The hose to a robot's gripper, 20.5 mm thick, hangs in one loose coil beside the forearm. As the wrist turns, the coil must pay out and draw back through a fixed guide, thousands of times a day, without chafing. The guide is held in a mild steel eyelet plate 7.94 mm thick, in a 62.3 mm hole, and is welded there and painted with it. The hose arrives at changing angles, up to about 35° from the hole's axis. Release agent and dust settle on everything. Nothing else stands within 20 mm of the plate's faces at the hole. One per robot, 400 a year.

A bare hole in an 8 mm plate would saw at the hose, so the guide needs length and wide mouths. I turn a ring from mild steel bar, which welds to the plate directly.

The bore is 38 mm, nearly twice the hose. The ring is 24 mm long, with 4 mm chamfers that, with their edges rounded, open each mouth to 49 mm and leave 12.7 mm of straight bore. In that the hose can lean about 38° before it touches at both ends, just more than it needs. A tighter bore would pinch it at that angle.

The outside is 62 mm, 0.3 mm under the hole, so the ring drops in for welding and stands out about 8 mm on each side. Before that it is tumbled, which by itself rounds a sharp edge to a radius of only a few tenths of a millimetre.

In the mouths that is not enough. At 35° the hose doesn't lie on the 45° chamfer but on the edge between chamfer and bore, and would chafe there. So both edges of the chamfer in each mouth are turned to a radius of 4 mm.

The model, in CadQuery:

```python
"""Coil ring."""

import cadquery as cq

COIL_RING_D = 62
COIL_RING_L = 24
COIL_RING_BORE = 38
LEAD = 4
MOUTH_R = 4  # on both edges of the chamfer in each mouth: the leaning hose bears there

mid_wall_r = (COIL_RING_D + COIL_RING_BORE) / 4

result = (
    cq.Workplane("XY", origin=(0, 0, -COIL_RING_L / 2))
    .circle(COIL_RING_D / 2)
    .circle(COIL_RING_BORE / 2)
    .extrude(COIL_RING_L)
    .edges("%CIRCLE")
    .chamfer(LEAD)
    .edges("%CIRCLE")
    .filter(lambda e: e.radius() < mid_wall_r)
    .fillet(MOUTH_R)
)
```
